A mower's soft bumper needs a stiff backing that passes every knock to the shell. Coordinates: x forward, y left, z up from the ground under the rear axle. At z = 90 the bumper's inner face runs through about (556, 0), (508, ±207), (475, ±255) and (430, ±287). The shell offers eight bosses for 4.2 mm screws, facing down at z = 161.5, at (522, ±50), (508, ±122), (478, ±191) and (414, ±242). At the last three pairs a bumper tab, 3.5 mm thick with a 7.4 mm hole, lies under the boss and must not be crushed. Behind, caster wheels swing round (385, ±165) with 87 mm reach, up to z = 104, and the shell moves 8 mm toward them. Nose pushes reach 130 N at z = 110. Outdoors; 6,000 a year.

The push comes in 50 mm below the screws, so the part must be a bracket rather than a strip. A 3 mm wall follows the bumper's inner face from z = 80 to 146, with 0.15 mm of play. A 3 mm shelf on top runs inward. Sixteen ribs in a zigzag brace wall against shelf. They run out toward the wall's foot, so the lower inside stays open for the swinging casters.

Eight hollow towers rise from the shelf to z = 158, and on each a 7.3 mm spigot goes on to 161.5. The spigot passes through the tab's hole, where there is one, and bears on the boss. The screw then clamps stiff plastic on stiff plastic, and the soft tab is only held in its gap. PP-GF30 is stiff enough, takes weather and is cheap. Ribs, towers and wall all draw along z, so the mould needs no slides.

CAD program (build123d, mm):

```python
"""Bumper frame."""

import math
from functools import cache
from itertools import pairwise
from build123d import *
from build123d.topology.two_d import BRepBuilderAPI_MakeFace

SIDES = (1, -1)  # left, right
DRAFT = 1.0
FINE = 0.6  # the draft on ribs, bosses and holes
FAR = 700
SHELL_NET = [
    (0, [(562, 0, 88), (559, 0, 134), (549, 0, 145), (535, 0, 180), (516, 0, 203), (470, 0, 230), (380, 0, 260)]),
    (14, [(560, 60, 88), (557, 59, 134), (546, 57, 145), (529, 56, 181), (512, 54, 203), (466, 50, 230), (378, 36, 260)]),
    (14, [(551, 110, 88), (548, 108, 151), (532, 104, 166), (516, 102, 186), (501, 100, 207), (458, 88, 235), (376, 62, 270)]),
    (0, [(536, 160, 88), (533, 158, 151), (516, 152, 166), (501, 150, 186), (487, 147, 199), (450, 130, 222), (372, 90, 263)]),
    (0, [(515, 209, 88), (511, 206, 151), (495, 199, 166), (479, 195, 186), (466, 191, 198), (432, 170, 216), (360, 112, 254)]),
    (0, [(482, 262, 88), (478, 258, 151), (461, 245, 166), (448, 237, 188), (438, 230, 204), (410, 202, 216), (344, 130, 256)]),
    (0, [(436, 297, 88), (433, 291, 151), (414, 264, 167), (404, 256, 191), (398, 246, 208), (378, 217, 222), (324, 140, 260)]),
    (0, [(366, 307, 88), (366, 299, 152), (360, 271, 172), (348, 259, 199), (344, 248, 217), (332, 222, 236), (295, 145, 268)]),
    (0, [(300, 315, 88), (300, 306, 154), (298, 278, 178), (292, 260, 206), (288, 248, 228), (282, 226, 249), (262, 150, 276)]),
    (18, [(240, 313, 88), (236, 304, 155), (238, 279, 181), (250, 260, 213), (254, 247, 230), (256, 222, 254), (240, 160, 280)]),
    (18, [(172, 298, 88), (160, 291, 155), (172, 275, 172), (180, 262, 233), (190, 241, 241), (203, 193, 279), (195, 165, 290)]),
    (0, [(118, 282, 88), (106, 276, 162), (122, 269, 205), (126, 255, 266), (152, 212, 270), (158, 184, 293), (155, 160, 298)]),
    (22, [(66, 277, 88), (52, 271, 246), (62, 260, 272), (70, 246, 305), (100, 192, 311), (112, 177, 297), (112, 156, 300)]),
    (0, [(5, 277, 88), (0, 271, 248), (3, 259, 280), (8, 243, 316), (24, 190, 331), (24, 175, 297), (24, 152, 292)]),
    (30, [(-80, 270, 88), (-78, 263, 252), (-75, 252, 282), (-72, 236, 314), (-64, 188, 332), (-62, 172, 294), (-58, 150, 291)]),
    (18, [(-138, 264, 88), (-131, 256, 254), (-122, 247, 276), (-107, 231, 302), (-104, 188, 321), (-100, 170, 294), (-88, 146, 291)]),
    (18, [(-171, 212, 88), (-164, 207, 254), (-157, 203, 276), (-142, 196, 300), (-130, 178, 307), (-120, 161, 302), (-102, 136, 292)]),
    (0, [(-185, 150, 88), (-178, 147, 250), (-174, 145, 266), (-166, 143, 282), (-153, 138, 291), (-138, 128, 296), (-112, 108, 292)]),
    (0, [(-191, 70, 88), (-184, 69, 250), (-180, 68, 264), (-172, 67, 278), (-160, 65, 290), (-143, 62, 294), (-118, 55, 294)]),
    (0, [(-192, 0, 88), (-185, 0, 250), (-181, 0, 264), (-173, 0, 278), (-161, 0, 290), (-144, 0, 294), (-119, 0, 294)]),
]
SHELL_BLENDS = (2, 5, 6, 10, 10, 8, 0)
BUMPER_WALL = 5.6
TUCK = 3  # how far the shell's outer face draws in toward its foot; the frame is built without it
SKIN_FOOT, SKIN_CROWN = 56, 345
BUMPER_TABS = [(508, 122, 18), (478, 191, 27), (414, 242, 62)]  # x, y, bearing
TAB_TOP, TAB_THICK, TAB_WIDTH, TAB_HOLE = 161.5, 3.5, 14, 7.4
FRAME_SHELF = [(506, 0), (500, 84), (472, 160), (430, 216), (380, 244)]
FRAME_RAKE = [(547, 0), (541, 90), (515, 176), (468, 252), (400, 288)]
FRAME_SCREWS = [(522, 50, 0), *BUMPER_TABS]
FRAME_WALL, FRAME_FOOT, FRAME_TOP, FRAME_END, FRAME_PLAY = 3, 80, 146, 382, 0.15
CLEAR = {4.2: 4.6, 3.5: 3.9, 2.9: 3.2, 2.2: 2.4}


def slope(angle=DRAFT):
    return math.tan(math.radians(angle))


def both(points):
    """The points on the left, then their mirror images."""
    return [(p[0], s * p[1], *p[2:]) for s in SIDES for p in points]


def around(half):
    """A closed outline from its left half."""
    return [*half, *((p[0], -p[1], *p[2:]) for p in reversed(half) if p[1])]


def grown(points, by):
    """A polygon with every side moved outward."""
    corners = [Vector(p[0], p[1]) for p in points]
    turn = math.copysign(1, sum(a.cross(b).Z for a, b in zip(corners, corners[1:] + corners[:1])))
    out = []
    for k, p in enumerate(corners):
        a, b = (p - corners[k - 1]).normalized(), (corners[(k + 1) % len(corners)] - p).normalized()
        n = Vector(a.Y + b.Y, -a.X - b.X) * (turn * by / (1 + a.dot(b)))
        out.append((p.X + n.X, p.Y + n.Y))
    return out


def contour(points, z=0.0, grow=0.0, radius=0.0):
    """A polygon at height z with rounded corners, offset by grow."""
    corners = [Vector(x, y, z) for x, y in grown(points, grow)]
    if not radius:
        return Wire.make_polygon(corners)
    turn = math.copysign(1, sum(a.cross(b).Z for a, b in zip(corners, corners[1:] + corners[:1])))
    arcs = []
    for k, p in enumerate(corners):
        a, b = (p - corners[k - 1]).normalized(), (corners[(k + 1) % len(corners)] - p).normalized()
        r = max(radius + grow * turn * math.copysign(1, a.cross(b).Z), 0.3)
        half = math.acos(a.dot(b)) / 2
        arcs.append((p - a * r * math.tan(half), p + (b - a).normalized() * r * (1 / math.cos(half) - 1), p + b * r * math.tan(half)))
    return Wire([e for k, arc in enumerate(arcs) for e in (Edge.make_line(arcs[k - 1][2], arc[0]), Edge.make_three_point_arc(*arc))])


def pad(points, z0, z1, grow=0.0, radius=0.0, draft=DRAFT):
    """An outline extruded from z0 to z1, which narrows on the way by the draft."""
    first = contour(points, z0, grow, radius)
    if not draft:
        return Solid.extrude(Face(first), (0, 0, z1 - z0))
    return Solid.make_loft([first, contour(points, z1, grow - abs(z1 - z0) * slope(draft), radius)], ruled=True)


def oblong(x0, x1, y0, y1):
    return [(x0, y0), (x1, y0), (x1, y1), (x0, y1)]


def peg(at, d, z0, z1, draft=0.0):
    """A round peg or hole, d across at z0, which narrows toward z1 by the draft."""
    plane = Plane((at[0], at[1], z0), x_dir=(1, 0, 0), z_dir=(0, 0, z1 - z0))
    high = abs(z1 - z0)
    return Solid.make_cone(d / 2, d / 2 - high * slope(draft), high, plane) if draft else Solid.make_cylinder(d / 2, high, plane)


def rib(a, b, tip, root, thick=1.3):
    """A straight rib from a to b, thick at its tip, with draft."""
    n = Vector(b[1] - a[1], a[0] - b[0]).normalized() * (thick / 2)
    return pad([(p[0] + s * n.X, p[1] + s * n.Y) for p, s in ((a, 1), (b, 1), (b, -1), (a, -1))], tip, root, draft=-FINE)


def pair(shape):
    """A feature on the left and its mirror image."""
    return [shape, shape.mirror(Plane.XZ)]


def blended(points, blends):
    """A control polygon with two more points beside each crease, which hold its rounding to the blend."""
    out = []
    for k, (p, blend) in enumerate(zip(points, blends)):
        if blend and 0 < k < len(points) - 1:
            before, after = (p + (q - p) * min(blend / (q - p).length, 0.33) for q in (points[k - 1], points[k + 1]))
            out += [before, p, after]
        else:
            out.append(p)
    return out


def flipped(p):
    return Vector(p.X, -p.Y, p.Z)


def extended(points, ring):
    """One more point at each end: straight on, or across the middle plane on half of a ring."""
    return [flipped(points[1]), *points, flipped(points[-2])] if ring else [points[0] * 2 - points[1], *points, points[-1] * 2 - points[-2]]


def poles(points, ring=False):
    """The poles of the uniform cubic spline that a control polygon stands for."""
    p = extended(points, ring)
    return [(p[0] + p[1] * 4 + p[2]) / 6, (p[1] * 2 + p[2]) / 3, *p[2:-2], (p[-2] * 2 + p[-3]) / 3, (p[-1] + p[-2] * 4 + p[-3]) / 6]


def columns(grid):
    return [list(c) for c in zip(*grid)]


def inward(grid, walls, ring=False):
    """The control grid moved along its normals, by one wall for each column."""
    along, over = [extended(c, ring) for c in columns(grid)], [extended(r, False) for r in grid]
    way = lambda p, k: (p[k + 2] - p[k + 1]).normalized() + (p[k + 1] - p[k]).normalized()
    return [[p - way(along[j], i).cross(way(over[i], j)).normalized() * walls[j] for j, p in enumerate(row)] for i, row in enumerate(grid)]


def refined(rows, row_blends, line_blends):
    grid = [blended([Vector(p) for p in row], line_blends) for row in rows]
    return columns([blended(c, row_blends) for c in columns(grid)])


def surface(grid, ring=False):
    """The bicubic spline of a control grid, as faces of a few spans each."""
    net = columns([poles(c, ring) for c in columns([poles(r) for r in grid])])
    patch = Face.make_surface_from_array_of_points([[(i, j, 0) for j in range(4)] for i in range(4)], min_deg=3, max_deg=3).geom_adaptor()
    patch.IncreaseDegree(3, 3)
    for insert, spans in ((patch.InsertUKnot, len(net) - 3), (patch.InsertVKnot, len(net[0]) - 3)):
        for k in range(1, spans):
            insert(k / spans, 1, 0.0)
    for i, row in enumerate(net):
        for j, p in enumerate(row):
            patch.SetPole(i + 1, j + 1, p.to_pnt())
    faces = []
    for along in stretches(len(net) - 3):
        for over in stretches(len(net[0]) - 3):
            piece = patch.Copy()
            piece.Segment(*along, *over)
            faces.append(Face(BRepBuilderAPI_MakeFace(piece, 1e-7).Face()))
    return faces


def stretches(spans, most=8):
    count = math.ceil(spans / most)
    return list(pairwise(round(spans * k / count) / spans for k in range(count + 1)))


def free_edges(faces):
    edges = [(e, e.position_at(0.5)) for f in faces for e in f.edges()]
    return [e for e, p in edges if sum((p - q).length < 1e-3 for _, q in edges) == 1]


@cache
def skin(wall=0.0, skirt=None, tucked=True):
    """The solid inside the shell's outer face, or inside its wall. skirt: other walls at the low crease and at the skirt's edge; unless tucked, it runs on down with draft."""
    rows = [[(row[0][0], row[0][1], SKIN_FOOT), *row] for _, row in SHELL_NET]
    grid = refined(rows, [b for b, _ in SHELL_NET], (0, *SHELL_BLENDS))
    low, edge = skirt or (wall, wall)
    walls = [low + TUCK if tucked else low - 0.8, *[low] * 3, *[edge] * 3, *[wall] * (len(grid[0]) - 7)]
    for row, moved in zip(grid, inward(grid, walls, True)):
        foot, deck = moved[0], moved[-1]
        row[:] = [Vector(foot.X, foot.Y, SKIN_FOOT - wall), *moved[1:], Vector(130 + (deck.X - 130) * 0.6, deck.Y * 0.6, SKIN_CROWN - wall)]
    faces = [f for left in surface(grid, True) for f in pair(left)]
    caps = [Face(rim) for rim in Wire.combine(free_edges(faces), 1e-4)]
    return Solid(Shell(faces + caps)).fix()


def behind_bumper(more):
    """All that lies so far behind the bumper's inner face."""
    wall = BUMPER_WALL + more
    return skin(wall, (wall, wall + 1.2), False)


def frame_towers(wall):
    """The bumper's tabs lie on them; with a wall, the room for the screws' heads."""
    return [peg(p, TAB_WIDTH - 1.7 * wall, TAB_TOP - TAB_THICK - wall, FRAME_TOP - wall - 1, -2) for p in both(FRAME_SCREWS)]


@cache
def frame_outside():
    """The bumper's frame as its cavity forms it. Its spigots pass through the bumper's tabs, and bear on the shell's bosses."""
    with BuildPart() as form:
        add(behind_bumper(FRAME_PLAY))
        add(pad(oblong(FRAME_END, FAR, -400, 400), FRAME_FOOT, FRAME_TOP, draft=3), mode=Mode.INTERSECT)
        add(frame_towers(0) + [peg(p, TAB_HOLE - 0.1, TAB_TOP - TAB_THICK - 1, TAB_TOP, DRAFT) for p in both(FRAME_SCREWS)])
    return form.part


@cache
def frame_hollows():
    """The room between its zigzag ribs, which brace the wall against the shelf, and the opening behind them, where the casters swing."""
    under = FRAME_TOP - FRAME_WALL
    middle = lambda line: [((a[0] + b[0]) / 2, (a[1] + b[1]) / 2) for a, b in pairwise(line)]
    ribs = [rib(a, (a[0] + 1.4 * (b[0] - a[0]), a[1] + 1.4 * (b[1] - a[1])), FRAME_FOOT + 2, under + 1, 1.3) for k, a in enumerate(middle(FRAME_SHELF)) for b in FRAME_RAKE[k:k + 2]]
    closed = lambda line: around([*line, (300, line[-1][1])])
    rake = Solid.make_loft([contour(closed(line), z, g) for line, z, g in ((FRAME_RAKE, FRAME_FOOT - 1, 0), (FRAME_SHELF, under - 4, 0), (FRAME_SHELF, FRAME_TOP + 1, -0.4))], ruled=True)
    with BuildPart() as room:
        add(behind_bumper(FRAME_PLAY + FRAME_WALL))
        add(pad(oblong(300, FAR, -400, 400), FRAME_FOOT - 1, under, draft=0), mode=Mode.INTERSECT)
        add([r for left in ribs for r in pair(left)], mode=Mode.SUBTRACT)
    return [room.part, rake, *frame_towers(FRAME_WALL), *(peg(p, CLEAR[4.2], FRAME_TOP, TAB_TOP + 1, FINE / 2) for p in both(FRAME_SCREWS))]


with BuildPart() as frame:
    add(frame_outside())
    for hollow in frame_hollows()[:2]:
        add(hollow, mode=Mode.SUBTRACT)
    add(frame_hollows()[2:], mode=Mode.SUBTRACT)

result = frame.part
```
